This cap joins a pool robot's roller tube to its belt pulley. 120,000 a year, four in each robot. Datum: the tube's end face on the roller's axis, z outward, in mm.

- Tube: bore 65.0 at the mouth, narrowing by 0.019 for each mm of depth; two opposite notches in the end, 8.2 wide at the mouth and 5.1 deep, each flank leaning in by 3°. A soft brush sleeve, 76 outside, ends flush with the tube and must not creep off.
- Axle: fixed, 8 across, right through.
- Pulley: face at z 11.9 with a spigot 12.2 across and 1.3 long; three 4.5 pegs, 2.6 long, on radius 11; three 3.3 holes on radius 9, midway between the pegs.
- Chassis: a bush begins at z 12.2.

The belt pulls up to 400 N at z 34, on the pulley's overhang, while the bush carries it at about z 18. That is two strands at 200 N each, both tight when the other roller on the belt takes all the torque. Torque is up to 4.3 N m. The roller works flooded and must drain.

The belt pulls 16 mm outside the bush, so up to 6.4 N m tries to tip pulley and cap in the tube. A short plug would rock. This one reaches 40 mm in, follows the bore's taper and is a light press at the mouth, so the couple is only 160 N at each end.

Torque goes through shapes, not friction. Two lugs fill the tube's notches, and at 4.3 N m each carries about 65 N. Three holes take the pulley's pegs, at 130 N each. Three pilots for 2.9 mm screws only hold the faces together.

A 77 mm flange, 2.5 mm thick, stops the brush sleeve. Six 7 mm holes in it let water in and out. A neck 41 mm across carries the pulley's face, and the hub clears the axle by 0.15 mm all round.

Acetal is stiff and runs well on wet steel. The cap is injection moulded.

CAD program (CadQuery, mm):

```python
"""Roller end cap. z runs outward on the roller's axis from the robot's middle, so the tube's end face, the brief's datum, is at z = 163."""

import math
import cadquery as cq

WALL = 2.5  # usual wall
DRAFT = 1  # degrees
SMALL_PILOT, SMALL_BOSS = 2.3, 6.5  # thread-forming, stainless
SLEEVE_R = 38
TUBE_X0, TUBE_X1 = 2.3, 163
TUBE_R0, TUBE_R1 = 33.5, 35
AXLE_D = 8
CAP_FACE, CAP_SCREW_R = 174.9, 9  # where the pulley is screwed on
CAP_PLUG = 40  # an end cap reaches this far into its tube, which holds cap and pulley square against the belt's pull
DOG_R, DOG_D, FLOOD_R, FLOOD_D = 11, 4.5, 25.4, 7  # driving dogs, and holes that flood and drain a roller


def lean(length, draft=DRAFT):
    return abs(length) * math.tan(math.radians(draft))


def polar(r, degrees):
    return r * math.cos(math.radians(degrees)), r * math.sin(math.radians(degrees))


def level(z):
    return cq.Workplane("XY", origin=(0, 0, z))


def inward(z, x=0):
    """A workplane that faces the robot's middle."""
    return cq.Workplane(cq.Plane((x, 0, z), (1, 0, 0), (0, 0, -1)))


CAP_SCREWS = [polar(CAP_SCREW_R, 120 * k) for k in range(3)]
DOGS = [polar(DOG_R, 60 + 120 * k) for k in range(3)]

seat, bore, neck = TUBE_R1 - WALL + 0.04, AXLE_D / 2 + 0.15, 20.5
tip, taper = TUBE_X1 - CAP_PLUG, (TUBE_R1 - TUBE_R0) * CAP_PLUG / (TUBE_X1 - TUBE_X0 - WALL)  # the plug follows the tube's bore

profile = [
    (bore + 0.14, 160), (6.2, 160), (6.4, CAP_FACE - 3), (neck - 2.7, CAP_FACE - 3),
    (neck - 2.4, TUBE_X1), (seat - WALL, TUBE_X1), (seat - WALL + taper, tip),
    (seat - taper - 0.45, tip), (seat - taper, tip + 0.7), (seat, TUBE_X1),
    (SLEEVE_R + 0.5, TUBE_X1), (SLEEVE_R + 0.5, TUBE_X1 + WALL),
    (neck + 0.2, TUBE_X1 + WALL), (neck, CAP_FACE), (6.3, CAP_FACE), (6.2, CAP_FACE - 1.5), (bore, CAP_FACE - 1.5),
]
cap = cq.Workplane("XZ").polyline(profile).close().revolve(360, (0, 0, 0), (0, 1, 0))

# rim and root of the flange
cap = cap.edges().filter(lambda e: abs(e.Center().z - TUBE_X1 - WALL) < 0.01).fillet(1)

# lugs for the tube's notches
lug = (
    inward(TUBE_X1, TUBE_R1 - 1)
    .rect(6, 8)
    .workplane(offset=5)
    .rect(6 - 2 * lean(5, 3), 8 - 2 * lean(5, 3))
    .loft(ruled=True)
)
lugs = lug.union(lug.mirror("YZ")).intersect(inward(TUBE_X1).circle(TUBE_R1 - 0.2).extrude(13, taper=DRAFT))
cap = cap.union(lugs)

# screw bosses
cap = cap.union(inward(CAP_FACE - 2).pushPoints(CAP_SCREWS).circle((SMALL_BOSS - 0.5) / 2).extrude(7, taper=DRAFT))

# holes for screws, dogs and water
cap = (
    cap.copyWorkplane(level(CAP_FACE))
    .pushPoints(CAP_SCREWS)
    .hole(SMALL_PILOT, 10)
    .copyWorkplane(level(CAP_FACE))
    .pushPoints(DOGS)
    .hole(DOG_D + 0.15, 3)
    .copyWorkplane(level(TUBE_X1 + WALL))
    .polarArray(FLOOD_R, 90, 360, 6)
    .hole(FLOOD_D, WALL)
)

result = cap
```
